Floor of the transformer cable room in a 12 kV switchgear unit, 300 a year. Three cables come up through it from a trench. x from the bay's left edge, y back from the cover's face, z up from the plinth's top.

- Side walls: inner faces at x 2 and 438, with posts 26 mm wide at y 20 to 22. Each wall has rivet holes Ø4.9 at y 70 and 330, z 18. Back wall at y 380.
- Plinth bolt holes Ø9 at x 75 and 365, y 355.
- Cables Ø32 at x 90, 220 and 350, y 251, each with 630 A. No magnetic ring may lie round a single one.
- A loose gland plate covers x 30 to 410, y 99 to 367, with M4 screws at x 75 and 365, y 107.
- With that plate away, a made-up connector 185 mm long and 78 mm thick must pass, and a cable must swing 100 mm forward.
- The front cover rests on two hooks 40 mm wide, at x 75 and 365, z 70. Their ends turn down at y 25 and must find a hold there.

The cables decide the shape. One window, 348 × 180 mm, goes round all three phases. Their currents cancel inside it, so the steel round the window is not heated as a ring round one phase would be.

The window starts at y 115. The cable's front is at y 235, so it can swing 120 mm forward. A connector turned lengthwise across the bay passes the 348 mm. The gland plate laps the edge by 16 mm at the front and sides.

I laser-cut and bend the pan from 2 mm galvanised sheet and powder coat it. Side flanges 30 mm high are riveted to the walls. The front edge stands up between the posts as a sill, 74 mm high. Two notches 4 mm deep set the cover's hooks at z 70. They are 40.6 mm wide, so the hooks also centre the cover, with 0.3 mm on each side.

The M4 holes are tapped in the sheet, since they only hold down a light plate.

CAD program (CadQuery, mm):

```python
"""Tee pan."""

import cadquery as cq

TEE_W = 440
PLINTH_H = 275
PAN_BOLT_EDGE, PAN_BOLT_Y = 75, 355
T = 2
POST_Y = 20  # the posts stand behind covers and fascias
POST_W = 26
SILL_Z = 345
RIVET_HOLE = 4.9
COVER_HOOK_EDGE = 75
COVER_HOOK_W = 40
BUSHING_PITCH = 130
PAN_WINDOW_Y, PAN_WINDOW_DX, GLAND_LAP = (115, 295), 44, 16  # a made-up plug passes, and its cable can swing 100 forward
STEP_Y = 380
WALL_RIVETS = [(y, 18) for y in (70, 330)]  # where the pan is riveted to the walls of its bay: y, z


def block(x0, x1, y0, y1, z0, z1):
    return cq.Workplane("XY", origin=(x0, y0, z0)).box(x1 - x0, y1 - y0, z1 - z0, centered=False)


w, sill, half = TEE_W, SILL_Z - PLINTH_H, BUSHING_PITCH + PAN_WINDOW_DX

# floor with its two side flanges
y0, y1 = POST_Y + 2 * T, STEP_Y - 1
tray = block(T, w - T, y0, y1, 0, 30).edges("|Y and <Z").fillet(2 * T)
tray = tray.cut(block(2 * T, w - 2 * T, y0, y1, T, 30).edges("|Y and <Z").fillet(T))

# front flange
x0, x1 = POST_W + 1, w - POST_W - 1
front = block(x0, x1, POST_Y, POST_Y + 12, 0, sill + 4).edges("|X and <Y and <Z").fillet(2 * T)
front = front.cut(block(x0, x1, POST_Y + T, POST_Y + 12, T, sill + 4).edges("|X and <Y and <Z").fillet(T))

pan = tray.union(front)

for x in (COVER_HOOK_EDGE, w - COVER_HOOK_EDGE):  # notches for the cover's hooks
    pan = pan.cut(block(x - COVER_HOOK_W / 2 - 0.3, x + COVER_HOOK_W / 2 + 0.3, POST_Y, POST_Y + T, sill, sill + 4))

# rivet holes in both side flanges
pan = pan.cut(cq.Workplane("YZ").pushPoints(WALL_RIVETS).circle(RIVET_HOLE / 2).extrude(w))

# pan bolts and gland screws
bolt_x = (PAN_BOLT_EDGE, w - PAN_BOLT_EDGE)
pan = pan.cut(cq.Workplane("XY").pushPoints([(x, PAN_BOLT_Y) for x in bolt_x]).circle(9 / 2).extrude(T))
pan = pan.cut(
    cq.Workplane("XY").pushPoints([(x, PAN_WINDOW_Y[0] - GLAND_LAP / 2) for x in bolt_x]).circle(4 / 2).extrude(T)
)

# cable window
pan = pan.cut(block(w / 2 - half, w / 2 + half, *PAN_WINDOW_Y, 0, T).edges("|Z").fillet(10))

result = pan
```
